Two people lift our 80 kg robot, one at each side, by a bar that you are to design. Allow 800 N on a bar for a jerky lift, and assume that the hand may pull on one end only.

The bar hangs under a flat aluminium bracket, 8 mm thick and 50 mm wide, that comes out from the deck and covers the bar's middle. The bar runs fore and aft. The tyres in front and behind leave 200 mm between them at that height. Gloved hands, rain and mud are normal, and there must be no sharp edges. The bar must not turn under the bracket. We need 50 a year.

A round bar of 26 mm fills a gloved hand, and 140 mm of length leaves 45 mm free on each side of the bracket and 30 mm to each tyre. It is 6061-T6, sawn and then turned, with 3 mm radii at the ends.

A flat 51 mm long, milled 2 mm deep, takes the 50 mm bracket between its shoulders, and so the bar can't turn. Lifting presses this flat against the bracket. Two M5 threads, 28 mm apart and 14 mm deep, hold the bar up. A pull on one end only tips the bar about the bracket's edge: 800 N at 22.5 mm from that edge puts 460 N on the far screw, which is 39 mm from it. An M5 screw bears several times that.

Both ends are bored 18 mm in diameter and 40 mm deep, which takes out about a quarter of the weight. The middle 60 mm stays solid for the threads. Left square, the mouths of the bores and the shoulders of the flat would be sharp corners, which the brief forbids, so all of them have a 0.5 mm chamfer. At their highest, the shoulders keep 1.5 mm of upright face beside the bracket. With 800 N midway along one free end, 17.5 mm beyond the start of the bore, the bored section sees 14 N m, or 11 MPa.

CAD program (FreeCAD, mm):

```python
"""Handle grip, drawn on end: z runs along the bar from its middle, and +x (REAR below) is up on the robot, toward the bracket."""

import FreeCAD as App
import Part
from FreeCAD import Vector

REAR = Vector(1, 0, 0)
SIDES = (-1, 1)
PITCH = {3: 0.5, 4: 0.7, 5: 0.8, 6: 1, 8: 1.25, 10: 1.5, 12: 1.75, 16: 2}  # ISO coarse threads


def both(half, centre=0):
    return centre - half, centre + half


GRIP_ROUND, GRIP_BORE, GRIP_CHAMFER = 3, (18, 40), 0.5
HANDLE_STEM = 50
GRIP_D = 26
GRIP_L = 140
GRIP_DROP = 11
GRIP_SCREWS = both(14)


def block(x, y, z):
    """A box between the limits x, y and z."""
    return Part.makeBox(x[1] - x[0], y[1] - y[0], z[1] - z[0], Vector(x[0], y[0], z[0]))


def hole(points, out, d, depth):
    """Holes from points on a face that looks toward out."""
    return [Part.makeCylinder(d / 2, depth, p, -out) for p in points]


def countersink(points, out, d, wide):
    return [Part.makeCone(wide / 2, d / 2, (wide - d) / 2, p, -out) for p in points]


def blind_thread(points, out, d, depth):
    """Tapped to depth, and drilled three pitches further."""
    return hole(points, out, d, depth) + hole(points, out, round(d - PITCH[d], 1), depth + 3 * PITCH[d])


# what is cut away for the bracket, flared at both ends to chamfer the shoulders
end = HANDLE_STEM / 2 + 0.5 + 2 * GRIP_CHAMFER
flat = block((GRIP_DROP, GRIP_D), both(GRIP_D), both(end))
for s in SIDES:
    for cone in countersink([Vector(0, 0, s * end)], Vector(0, 0, s), GRIP_D - 2 * GRIP_CHAMFER, GRIP_D + 2 * GRIP_CHAMFER):
        # a quarter turn keeps the cone's seam out of the chamfer
        flat = flat.cut(cone.rotated(Vector(0, 0, 0), Vector(0, 0, 1), 90))

part = Part.makeCylinder(GRIP_D / 2, GRIP_L, Vector(0, 0, -GRIP_L / 2))
part = part.makeFillet(GRIP_ROUND, [e for e in part.Edges if isinstance(e.Curve, Part.Circle)])
for s in SIDES:
    mouth = [Vector(0, 0, s * GRIP_L / 2)]
    part = part.cut(hole(mouth, Vector(0, 0, s), *GRIP_BORE))
    part = part.cut(countersink(mouth, Vector(0, 0, s), GRIP_BORE[0], GRIP_BORE[0] + 2 * GRIP_CHAMFER))
part = part.cut(flat)
for tool in blind_thread([Vector(GRIP_DROP, 0, z) for z in GRIP_SCREWS], REAR, 5, 14):
    part = part.cut(tool)

result = part.removeSplitter()
Part.show(result)
```
